- Needed: 20,000 a year, to pass a worm gear motor's torque to the wheel that raises a parking barrier.
- Datum: the gearbox's front face, on the output shaft's axis.
- Shaft: 8 mm in diameter, ending 23 mm out. A flat 3 mm from the axis begins 2.5 mm out.
- A mounting plate covers the first 2.5 mm. Two screw heads, 7.6 mm wide and 2.2 mm high, stand on it 15 mm from the axis.
- Wheel: 36 teeth, module 1.5, 20 degrees, from 12 to 22 mm out, on a parallel axis 40.5 mm away.
- Nothing may reach further out than 26 mm, where a clutch turns.
- Torque: up to 6.7 N m in both directions, when a car pushes the barrier.
- It must come off for service. The box is sealed and dry.

With 36 teeth on the wheel and 40.5 mm between centres, the pinion has 18. The load is 6,700 / 13.5, about 495 N, or some 107 MPa at the tooth root over the wheel's 10 mm. Its own teeth are 12 mm wide, so the mesh stays full if it sits up to 1 mm off.

Behind the teeth is a hub, 18 mm in diameter and 8 mm long. It is slimmer than the teeth for a reason. At the teeth's 15 mm tip radius it would hit the screw heads, and at 9 mm it passes them and ends 0.5 mm from the plate.

The bore copies the shaft's D shape with 0.06 mm of play, so the flat carries the torque. An M4 set screw through the hub presses on that flat and holds the pinion endways.

It is pressed and sintered steel in two levels, with a 0.7 mm fillet between them. The screw hole is drilled and tapped afterwards, and the teeth are hardened.

The part in CadQuery (millimetres):

```python
"""Pinion. The origin lies on the shaft's axis in the teeth's outer face, 23 mm out from the gearbox's front face; Z points back toward the gearbox."""

import math
import cadquery as cq


def sin(angle):
    return math.sin(math.radians(angle))


MODULE = 1.5
PINION_TEETH = 18
BACKLASH = 0.15
PINION_W = 12
PINION_HUB = (18, 8)
SET_SCREW = PINION_W + PINION_HUB[1] / 2
MOTOR_SHAFT = (8, 23)
MOTOR_FLAT = 3
ROOT_R = 0.7


def gear_face(teeth):
    """Involute teeth of 20 degrees, one of them on +X."""
    pitch = MODULE * teeth / 2
    base, root, tip = pitch * sin(70), pitch - 1.25 * MODULE, pitch + MODULE
    roll = lambda r: math.tan(math.acos(base / r)) - math.acos(base / r)
    half = lambda r: math.degrees((math.pi * MODULE / 2 - BACKLASH / 2) / (2 * pitch) + roll(pitch) - roll(max(r, base)))
    at = lambda r, angle: (r * math.cos(math.radians(angle)), r * sin(angle))
    foot, step = pitch - MODULE, 360 / teeth
    radii = [foot + (tip - foot) * k / 4 for k in range(5)]
    face = cq.Workplane("XY").moveTo(*at(foot, -half(foot)))
    for mid in (k * step for k in range(teeth)):
        face = (
            face.spline([at(r, mid - half(r)) for r in radii[1:]], includeCurrent=True)
            .threePointArc(at(tip, mid), at(tip, mid + half(tip)))
            .spline([at(r, mid + half(r)) for r in radii[-2::-1]], includeCurrent=True)
            .threePointArc(at(root, mid + step / 2), at(foot, mid + step - half(foot)))
        )
    return face.close()


def d_face(play=0):
    """The motor's shaft, its flat toward -X."""
    r, flat = MOTOR_SHAFT[0] / 2 + play, MOTOR_FLAT + play
    y = math.sqrt(r**2 - flat**2)
    return cq.Workplane("XY").moveTo(-flat, -y).threePointArc((r, 0), (-flat, y)).close()


drilled = True

pinion = (
    gear_face(PINION_TEETH)
    .extrude(PINION_W)
    .union(cq.Workplane("XY").circle(PINION_HUB[0] / 2).extrude(PINION_W + PINION_HUB[1]))
    .edges(cq.selectors.NearestToPointSelector((0, 0, PINION_W)))
    .fillet(ROOT_R)
    .cut(d_face(0.06).extrude(PINION_W + PINION_HUB[1]))
)
if drilled:
    pinion = pinion.cut(
        cq.Workplane("YZ", origin=(0, 0, SET_SCREW)).circle(4 / 2).extrude(-PINION_HUB[0])  # M4
    )

result = pinion
```
